Design the cap that closes the top of a hydraulic ram's housing in a subsea latch. It guides and wipes the ram, stops it, and holds its return spring.

Datum is the housing's top face, with a spigot there 92.9 across and 2 high. The ram is 78 across; its top stands at 20 and must stop at 42. The spring, 67.5 outside, presses up at 42 with 590 to 1,590 N, and stands 13 higher when free. With the spring, the ram at its stop pushes up with 3.2 kN in all. A 49 mm liner passes through the top.

The housing's flange is 16 thick, with four M6 threads on a 108 circle at 45°, four M10 on 120 at 0° for a nose above, and four 5 mm drains on 108, 22.5° from the M10s. The nose leaves 95 across for the upper part, up to 47.3 high. It stands on the cap's flange, in a recess for one 138 across and 6 thick (138.5 wide), and has radial slots 12 wide, up to 13 high, over the M6s and the drains. Seawater and silt; wiper and guide get replaced. Twenty a year.

This cap must come off by hand against a compressed spring, and live in seawater. It is 316 stainless, turned from bar, drilled and slotted.

A flange, 138 across and 6 thick, sits on the housing, and a recess fits the spigot to centre it. M6 screws 22 long reach 16 below the flange. With the spring still slack, 13 mm up, they already hold by 3 mm, so they draw the cap down without a press. At the stop they see 3.2 kN / (4 × 20 mm²) = 40 MPa.

The dome is 92 across and 47 high. Its 5 mm roof has its underside at 42, where both spring and ram meet it.

In the bore a groove for a guide band comes first, then one for a wiper. Above the wiper, four slots 11 wide let water and silt out through the wall, toward the drain holes in the flange.

The part in OpenSCAD (millimetres):

```openscad
// Spring seat.

$fn = 192;
eps = 0.01;

HOUSING_H = 101;
NECK_H = 36;
FLANGE_H = 16;
FLANGE_Z = HOUSING_H + NECK_H;
BODY_TOP = FLANGE_Z + FLANGE_H;
PISTON_D = 78;
STROKE = 22;
END_PLAY = 0.3;
LAND_PLAY = 0.4;
PISTON_BORE_D = PISTON_D + LAND_PLAY;
ROD_TOP = 173;
LINER_D = 49;
SPIGOT_D = 93;
SPIGOT_H = 2;
SEAT_D = 92;
SEAT_FLANGE_D = 138;
SEAT_FLANGE_T = 6;
SEAT_ROOF = 5;
SEAT_H = ROD_TOP + STROKE + SEAT_ROOF - BODY_TOP;
SEAT_SCREW_CIRCLE = 108;
SEAT_SCREW_ANGLE = 45;
SEAT_HOLE_D = 6.6;
DRAIN_ANGLE = 22.5;
DRAIN_SLOT_W = 11;
DRAIN_SLOT_R = 45.5;
DRAIN_SLOT_Z = 16.5;
CUP_DEPTH = 4;
WIPER_GROOVE_W = 4;
WIPER_LIP_DEPTH = 3;
BAND_T = 1.5;
BAND_GROOVE_W = 5.6;
SEAT_BAND_Z = 4;
SEAT_WIPER_Z = 11.5;
SEAT_ROOM_H = 25;
NOSE_SCREW_CIRCLE = 120;
NOSE_SCREWS = 4;
NOSE_HOLE_D = 11;
SEAT_OUTSIDE = [
    [SEAT_FLANGE_D / 2, 0, -0.5],
    [SEAT_FLANGE_D / 2, SEAT_FLANGE_T, -0.7],
    [SEAT_D / 2, SEAT_FLANGE_T, 1.5],
    [SEAT_D / 2, SEAT_H, -1]
];
SEAT_INSIDE = [
    [LINER_D / 2 + 0.15, SEAT_H, -0.8],
    [LINER_D / 2 + 0.15, SEAT_H - SEAT_ROOF, -0.5],
    [PISTON_BORE_D / 2, SEAT_H - SEAT_ROOF, 0],
    [PISTON_BORE_D / 2, SPIGOT_H + END_PLAY, -0.5],
    [SPIGOT_D / 2, SPIGOT_H + END_PLAY, 0],
    [SPIGOT_D / 2, 0, -0.5]
];
SEAT_GROOVES = [
    [PISTON_D + 2 * BAND_T, PISTON_BORE_D, SEAT_BAND_Z, BAND_GROOVE_W],  // guide band
    [PISTON_D + 2 * CUP_DEPTH, PISTON_BORE_D, SEAT_WIPER_Z, WIPER_GROOVE_W],  // wiper
    [PISTON_D + 2 * WIPER_LIP_DEPTH, PISTON_BORE_D, SEAT_WIPER_Z + WIPER_GROOVE_W, SEAT_ROOM_H]  // wiper's lip
];

function xy(corner) = [corner[0], corner[1]];
function unit(v) = v / norm(v);

// The points of a square corner p, with a and b the directions to its neighbours.
function corner_points(p, a, b, edge) =
    edge == 0 ? [p] :
    edge < 0 ? [p - edge * a, p - edge * b] :
    [for (t = [0 : 5.625 : 90]) p + edge * (a * (1 - sin(t)) + b * (1 - cos(t)))];

// A profile through the corners; a corner's third figure rounds it, or chamfers it if negative.
module outline(corners) {
    n = len(corners);
    polygon([
        for (i = [0 : n - 1])
            let (p = xy(corners[i]),
                 a = unit(xy(corners[(i + n - 1) % n]) - p),
                 b = unit(xy(corners[(i + 1) % n]) - p))
            each corner_points(p, a, b, corners[i][2])
    ]);
}

// A groove's section, carried past its mouth.
module groove(floor_d, mouth_d, z, width) {
    mouth = mouth_d / 2 - 0.5;
    translate([mouth, z])
        square([floor_d / 2 - mouth, width]);
}

module flange_holes(circle_d, first, d) {
    for (k = [0 : NOSE_SCREWS - 1])
        rotate([0, 0, first + k * 360 / NOSE_SCREWS])
            translate([circle_d / 2, 0, -eps])
                cylinder(d = d, h = SEAT_FLANGE_T + 2 * eps);
}

module drain_slots() {
    for (k = [0 : NOSE_SCREWS - 1])
        rotate([0, 0, DRAIN_ANGLE + k * 360 / NOSE_SCREWS])
            translate([0, 0, DRAIN_SLOT_Z])
                linear_extrude(SEAT_H - DRAIN_SLOT_Z + eps)
                    hull()
                        for (r = [DRAIN_SLOT_R, SEAT_SCREW_CIRCLE / 2])
                            translate([r, 0])
                                circle(d = DRAIN_SLOT_W);
}

module seat() {
    difference() {
        rotate_extrude()
            difference() {
                outline(concat(SEAT_OUTSIDE, SEAT_INSIDE));
                for (size = SEAT_GROOVES)
                    groove(size[0], size[1], size[2], size[3]);
            }
        flange_holes(NOSE_SCREW_CIRCLE, 0, NOSE_HOLE_D);
        flange_holes(SEAT_SCREW_CIRCLE, SEAT_SCREW_ANGLE, SEAT_HOLE_D);
        flange_holes(SEAT_SCREW_CIRCLE, DRAIN_ANGLE, SEAT_HOLE_D);
        drain_slots();
    }
}

seat();
```
